- Carries a swivelling front wheel under a robot mower.
- Datum: the swivel axis at ground level; y rearward, z up, mm.
- Stem above: M8 down to its end at z 87.5, with a 16 mm collar that seats on the fork at z 101; its lock nut, 13 across flats, sits below.
- Wheel: nylon, 90 across, 46 wide over its hub, wanting 1 mm free at each end. Its axle is 8 mm thick, at y 22, z 45.
- Chassis floor above: z 110.
- Loads: at worst the mower's whole weight, 130 N; a kerb at full speed gives an estimated 480 N backward at the axle.
- Always wet, with grass and grit.
- 100,000 a year, two per mower.

One strip of 3 mm galvanised steel, bent into a U, needs no weld and comes off a progressive die. Paint covers its cut edges.

The legs stand 48 mm apart, for the hub and its play. They slant back from a crown 40 mm long to the axle 22 mm behind the stem, so the wheel trails. The crown's underside at z 98 leaves 8 mm over the wheel, but a stem that ends at z 87.5 comes within √(18.7² + 42.5²) − 45 = 1.4 mm of the tread. Soaked, the nylon swells by about 1.2 mm on the radius, so the wheel could rub there or jam with grit. The fork can't give more room, as the stem's collar and the axle fix its height. The stem's designer is therefore asked for a lower lock nut (DIN 985, 8 mm high, also 13 across flats) and a stem that ends at z 89, 1 mm below that nut. That leaves √(18.7² + 44²) − 45 = 2.8 mm dry and 1.6 mm soaked, so the wheel clears the stem, though coarser grit can still catch there. The fork needs no change for this.

The whole weight bends the crown: 130 × 51/4 = 1,660 Nmm over a section of 31.8 × 3²/6 = 48 mm³ beside the stem's hole, 35 MPa. The kerb is harder. With the weight it twists the crown on each side with (480 × 54.5 + 130 × 22)/2 = 14,500 Nmm, or 121 MPa of shear over 40 × 3²/3. That is close to what such mild sheet bears without a set, so this case needs a test.

The part in OpenSCAD (millimetres):

```openscad
// Caster fork. Drawn about the stem

$fn = 96;
eps = 0.01;

CASTER_R = 45;
TRAIL = 22;
FORK_T = 3;
FORK_INSIDE = 48;
FORK_Z = 98;
FORK_BEND = 3;
AXLE_D = 8;

FORK_CROWN = [-20, 20];
FORK_LEG = [[FORK_CROWN[0], FORK_Z - 9], [TRAIL - 7, CASTER_R - 11], [TRAIL + 15, CASTER_R - 11], [FORK_CROWN[1], FORK_Z - 9]];  // y and z
LEG_R = 9;  // the leg's lower corners

x = FORK_INSIDE / 2;
knee = FORK_LEG[0][1];

// How far a corner's arc begins from the corner, where the outline turns by this angle
function setback(r, turn) = r * tan(turn / 2);

// Sheet bent around the inside of the fork (x and z), closed far below the legs
module bent() {
    module core()
        translate([-x + FORK_BEND, 0])
            square([FORK_INSIDE - 2 * FORK_BEND, FORK_Z - FORK_BEND]);

    difference() {
        offset(r = FORK_BEND + FORK_T) core();
        offset(r = FORK_BEND) core();
    }
}

// The leg, rounded around the axle (y and z)
module leg() {
    back = FORK_LEG[1] - FORK_LEG[0];
    front = FORK_LEG[3] - FORK_LEG[2];

    hull() {
        polygon([FORK_LEG[0], FORK_LEG[3], [0, knee - 1]]);
        translate(FORK_LEG[1] + [setback(LEG_R, atan2(-back[1], back[0])), LEG_R])
            circle(LEG_R);
        translate(FORK_LEG[2] + [-setback(LEG_R, atan2(front[1], front[0])), LEG_R])
            circle(LEG_R);
    }
}

// The whole fork from the side (y and z)
module side() {
    leg();
    translate([FORK_CROWN[0], knee])
        square([FORK_CROWN[1] - FORK_CROWN[0], FORK_Z + FORK_T + 1 - knee]);
}

module fork() {
    difference() {
        intersection() {
            rotate([90, 0, 0])
                linear_extrude(100, center = true) bent();
            rotate([90, 0, 90])
                linear_extrude(FORK_INSIDE + 2 * FORK_T + 2, center = true) side();
        }
        // stem
        translate([0, 0, FORK_Z - 1])
            cylinder(d = 8.2, h = FORK_T + 2);
        // axle
        translate([0, TRAIL, CASTER_R])
            rotate([0, 90, 0])
                cylinder(d = AXLE_D + 0.15, h = 80, center = true);
    }
}

fork();
```
